Ties each end of a ladder's bottom rung to the stile. Two brackets under the rung carry the climber, so this part takes no weight; it holds the rung's end in place against knocks and twisting.

- The stile is a 60 mm tube, passed through the part along its axis at assembly.
- The rung's end is 39 mm from the tube's axis. Inside, the rung is 35.2 mm wide and free from 1.4 to 25.1 mm above its underside.
- Its tread is 1.9 mm thick, with a 5 mm hole 16 mm from the rung's end.
- The bracket is 33 mm wide. Its top is level with the rung's underside and runs right up to the tube. The part must not bear on it.
- Nothing may reach more than 35 mm from the tube's axis to front, back or outside.
- Outdoor use; 100,000 a year.

A ring with a tenon is too intricate to machine at a sensible cost, so it is injection moulded in PA6-GF30, stiff and weatherproof.

The ring is 27 mm high with a wall of about 4 mm, and reaches 34.5 mm from the axis. Its bore has 0.2 mm of play a side at mid-height and opens by 0.75 degrees toward both ends, so that cores can leave either way and the tube starts easily.

The tenon goes 44 mm into the rung with 0.15 mm a side. It is hollow and open below, which keeps its walls near 3 mm. A blind rivet through the tread pulls its 2.7 mm roof up against the rung. That is its one seat: the tenon's underside stays 0.4 mm clear of the rung's floor, and a shallow recess, 33.8 mm wide, keeps the neck 0.4 mm off the bracket. The weight therefore goes to the bracket alone.

The model, in FreeCAD:

```python
"""Bottom connector. Rings the base tube; its tenon is riveted up against the tread."""

import math

import FreeCAD as App
import Part
from FreeCAD import Vector

DRAFT = 0.75
SLOPE = math.tan(math.radians(DRAFT))
TUBE_D = [60, 56, 52, 48, 44, 40, 36, 32]
GUIDE_PLAY = 0.2  # a side
RUNG_W = 38
RUNG_H = 27
RUNG_WALL = 1.4
GROOVE_DEPTH = 0.5
RIVET_HOLE = 5
GRIP = 4.6
TREAD_RIVET = 16  # from the rung's end
COLLAR_WALL, NECK, BLEND_R, EDGE_R = 4.5, 9, 6, 1
TENON_L, TENON_PLAY, TENON_END = 44, 0.15, 3  # the end that goes into the rung
RUNG_ROOF = RUNG_H - GROOVE_DEPTH - RUNG_WALL
BOTTOM_ROOM = 0.4  # under the bottom connector's tenon and neck, so that its one seat is the riveted face
BOTTOM_TENON_Z = RUNG_WALL + BOTTOM_ROOM
NECK_WALL = 3
POCKET_W = RUNG_W - 2 * GRIP + 0.4
GUSSET_W = 33
UP = Vector(0, 0, 1)


def neck_x(level):
    """From the stile's axis to the rung's end."""
    return TUBE_D[level] / 2 + NECK


def drafted_box(x_min, x_max, width, z, height):
    """A box that narrows upwards at its sides and front; its back is upright."""
    inset = height * SLOPE
    box = Part.makeWedge(
        x_min, 0, -width / 2, -width / 2 + inset, x_min,
        x_max, height, width / 2, width / 2 - inset, x_max - inset,
    )
    box.rotate(Vector(0, 0, 0), Vector(1, 0, 0), 90)
    box.translate(Vector(0, 0, z))
    return box


def collar(level, outer_r, height, edge_r, tenon_z, tenon_top):
    """A round body, its neck, and the tenon, open below, that goes into the rung."""
    neck, sleeve = neck_x(level), TUBE_D[level] / 2 + NECK_WALL

    # centres of the blends between the round body and the neck
    blend_y = RUNG_W / 2 + BLEND_R
    blend_x = math.sqrt((outer_r + BLEND_R) ** 2 - blend_y**2)
    blend_angle = math.degrees(math.atan2(blend_y, blend_x))

    # the round body stops where the blends begin
    ring = Part.makeCone(
        outer_r, outer_r - height * SLOPE, height, Vector(0, 0, 0), UP, 360 - 2 * blend_angle
    )
    ring.rotate(Vector(0, 0, 0), UP, blend_angle)

    corners = [Vector(0, 0, 0), Vector(blend_x, -blend_y, 0), Vector(blend_x, blend_y, 0)]
    web = Part.Face(Part.makePolygon(corners + corners[:1])).extrude(Vector(0, 0, height))
    for centre in corners[1:]:
        web = web.cut(Part.makeCone(BLEND_R, BLEND_R + height * SLOPE, height, centre, UP))

    body = ring.multiFuse([web, drafted_box(blend_x, neck, RUNG_W, 0, height)]).removeSplitter()

    # round the top and bottom edges, except at the neck's end
    for z, radius in ((height, edge_r), (0, EDGE_R)):
        edges = [
            e
            for e in body.Edges
            if abs(e.CenterOfMass.z - z) < 1e-3 and e.CenterOfMass.x < neck - 1
        ]
        body = body.makeFillet(radius, edges)

    tenon = drafted_box(
        neck - 1,
        neck + TENON_L,
        RUNG_W - 2 * (RUNG_WALL + TENON_PLAY),
        tenon_z,
        tenon_top - tenon_z,
    )

    # drafted pockets from below, outside the sleeve
    sleeve_wall = Part.makeCone(sleeve, sleeve + height * SLOPE, height)
    sleeve_wall.rotate(Vector(0, 0, 0), UP, 180)  # keeps the seam out of the pockets
    pockets = (
        drafted_box(0, neck + TENON_L - TENON_END, POCKET_W, 0, RUNG_H - GRIP)
        .fuse(drafted_box(0, neck - NECK_WALL, RUNG_W - 2 * NECK_WALL, 0, height - NECK_WALL))
        .cut(sleeve_wall)
    )
    return body.fuse(tenon).cut(pockets)


r = TUBE_D[0] / 2
connector = collar(0, r + COLLAR_WALL, RUNG_H, EDGE_R, tenon_z=BOTTOM_TENON_Z, tenon_top=RUNG_ROOF)
gusset_w = GUSSET_W + 2 * BOTTOM_ROOM
gusset_room = Part.makeBox(
    neck_x(0), gusset_w, BOTTOM_ROOM, Vector(0, -gusset_w / 2, 0)
)  # clears the gusset
waist_r = r + GUIDE_PLAY
mouth_r = waist_r + RUNG_H / 2 * SLOPE
waist = Part.makeCone(mouth_r, waist_r, RUNG_H / 2).fuse(
    Part.makeCone(waist_r, mouth_r, RUNG_H / 2, Vector(0, 0, RUNG_H / 2))
)
rivet = Part.makeCylinder(RIVET_HOLE / 2, RUNG_H, Vector(neck_x(0) + TREAD_RIVET, 0, 0))

result = connector.cut(gusset_room).cut(waist).cut(rivet).removeSplitter()
Part.show(result)
```
